Skin of an outdoor charger's box: roof, floor and sides in one, behind a 540 x 644 mm door with 20 mm corners. Datum: centre of the door's face; x right, y back, z up.
- Runs from y 23 to 200; front frame and back panel fit inside.
- Each side (y, z): 160 m³/h of air through a filter 82 x 315 at (150.25, 103); its M4 studs (150.25, 276 and -70); gutter outlets (122.25 and 178.25, -73.5).
- Right side: double-D locks 19 high, 16 deep (45, ±202); M63 stop housing (112, -114); holster mouth 69 x 100 (112, -222.5), M4 studs (80 and 144, -278.5 and -164.5).
- Roof (x, y): M12 antennas (±40, 65); 14 mm lifting spigots (±238, 135), 45 kg together.
- Floor: M40 gland (-170, 112); M4 studs (-209 and -131, 145).
- Rain, -40 to +60 °C; 2,000 a year.

One strip of 1.5 mm galvanised steel, bent round four corners, needs a single welded seam between roof, sides and floor. Its 20 mm outside radius continues the door's. It is powder coated after welding.

Each side has 284 hexagonal holes, 8 mm across flats with 2 mm webs: 284 x 55.4 mm² = 157 cm². The air passes at 0.0444 / 0.0157 = 2.8 m/s. Round 8 mm holes with the same webs would give only 143 cm². With 568 vent holes to make, the blank goes to the turret punch, which takes one stroke for each.

Under each vent, two 24 x 4 mm slots let the gutter drain. The lock holes are double-D, 0.3 mm over the barrel, so the barrel can't turn with the key. The 40.4 mm gland hole is in the floor, where no rain falls on it. The 14 mm holes in the roof centre the lifting bosses for welding.

The model, in CadQuery:

```python
"""Body wrap."""

from math import sqrt
import cadquery as cq

SHEET = 1.5
BOX_W = 540
BOX_D = 200
BOX_H = 644
BOX_R = 20
BODY_Y = 23  # front edge of the body
WALL_X, BACK_Y, ROOF_Z = BOX_W / 2 - SHEET, BOX_D - SHEET, BOX_H / 2 - SHEET
SIDE_Y = 112  # holster, stop button, rating plate and outlet gland lie in this plane
VENT_AF, VENT_PITCH, VENT_COLUMNS, VENT_ROWS = 8, 10, 9, 32  # honeycomb
ANTENNA_XS = (-40, 40)
ANTENNA_Y = 65
ANTENNA_HOLE = 12.4
GLAND_HOLE = 40.4
OUTLET_X = -170
CLAMP_STUDS = [(-39, 33), (39, 33)]
STOP_Z = -114
SHROUD_THREAD = 63
SHROUD_HOLE = SHROUD_THREAD + 0.4
LIFT_POINTS = [(x, 135) for x in (-238, 238)]  # flush in the roof, over the centre of mass: the box hangs plumb on two M8 eye bolts and a spreader
LIFT_SPIGOT_D = 14
LOCK_ZS = (202, -202)
LOCK_Y = 45
LOCK_D = 19
LOCK_FLATS = 16
LOCK_HOLE = (LOCK_D + 0.3, LOCK_FLATS + 0.3)
BAY_Z = 103
BAY_Y = 114
PARTITION_D = 12
PANEL_Y = BAY_Y - PARTITION_D
VENT_Y = (PANEL_Y + BACK_Y) / 2
FILTER_STUD = 173
SILL_FLOOR = (1.5, 4.5)
DRAIN_D = 4
DRAIN_L = 24
MODULE_W = 360
DRAINS = [(VENT_Y + way * 28, BAY_Z - (MODULE_W - DRAIN_D) / 2 + SILL_FLOOR[0]) for way in (1, -1)]  # in the walls, level with the sills' floors
GUN_Z = -208.5
HOLSTER_STUDS = [(y, z) for y in (-32, 32) for z in (-70, 44)]
MOUTH_W, MOUTH_H, MOUTH_R, MOUTH_Z = 69, 100, 12, -14  # opening in the wall
STUD_D = 4


def front(y):
    """The plane at depth y, seen from the front; a negative extrusion goes back."""
    return cq.Workplane("XZ", origin=(0, y, 0))


def side(x):
    return cq.Workplane("YZ", origin=(x, 0, 0))


def level(z):
    return cq.Workplane("XY", origin=(0, 0, z))


def honeycomb(columns, rows):
    """Middles of the cells; every second column is one short."""
    return [((i - (columns - 1) / 2) * VENT_PITCH * sqrt(3) / 2, (j - (rows - 1 - i % 2) / 2) * VENT_PITCH)
            for i in range(columns) for j in range(rows - i % 2)]


def double_d(middles, d, flats):
    """Punches for the right wall."""
    rounds = side(WALL_X).pushPoints(middles).circle(d / 2).extrude(SHEET)
    return rounds.intersect(side(WALL_X).pushPoints(middles).rect(flats, 2 * d).extrude(SHEET))


wrap = (
    front(BODY_Y)
    .rect(BOX_W, BOX_H)
    .extrude(BODY_Y - BOX_D)
    .edges("|Y")
    .fillet(BOX_R)
    .faces("<Y or >Y")
    .shell(-SHEET)
)

# right wall
mouth = (
    side(WALL_X)
    .center(SIDE_Y, GUN_Z + MOUTH_Z)
    .rect(MOUTH_W, MOUTH_H)
    .extrude(SHEET)
    .edges("|X")
    .fillet(MOUTH_R)
)
wrap = (
    wrap.cut(double_d([(LOCK_Y, z) for z in LOCK_ZS], *LOCK_HOLE))
    .cut(side(WALL_X).center(SIDE_Y, STOP_Z).circle(SHROUD_HOLE / 2).extrude(SHEET))
    .cut(mouth)
    .cut(side(WALL_X).center(SIDE_Y, GUN_Z).pushPoints(HOLSTER_STUDS).circle(STUD_D / 2).extrude(SHEET))
)

# both walls
filter_studs = (
    side(-BOX_W / 2)
    .center(VENT_Y, BAY_Z)
    .pushPoints([(0, -FILTER_STUD), (0, FILTER_STUD)])
    .circle(STUD_D / 2)
    .extrude(BOX_W)
)
drains = (
    side(-BOX_W / 2)
    .pushPoints(DRAINS)
    .rect(DRAIN_L, DRAIN_D)
    .extrude(BOX_W)
    .edges("|X")
    .fillet(1)
)  # drains the air duct
wrap = wrap.cut(filter_studs).cut(drains)

# roof
wrap = (
    wrap.cut(level(ROOF_Z).pushPoints([(x, ANTENNA_Y) for x in ANTENNA_XS]).circle(ANTENNA_HOLE / 2).extrude(SHEET))
    .cut(level(ROOF_Z).pushPoints(LIFT_POINTS).circle(LIFT_SPIGOT_D / 2).extrude(SHEET))
)

# floor
wrap = (
    wrap.cut(level(-ROOF_Z).center(OUTLET_X, SIDE_Y).circle(GLAND_HOLE / 2).extrude(-SHEET))  # gland hole M40
    .cut(level(-ROOF_Z).center(OUTLET_X, SIDE_Y).pushPoints(CLAMP_STUDS).circle(STUD_D / 2).extrude(-SHEET))
)

# vents in both walls
cells = (
    side(-BOX_W / 2 - SHEET)
    .center(VENT_Y, BAY_Z)
    .pushPoints(honeycomb(VENT_COLUMNS, VENT_ROWS))
    .polygon(6, 2 * VENT_AF / sqrt(3))
    .extrude(BOX_W + 2 * SHEET)
)
result = wrap.cut(cells)
```
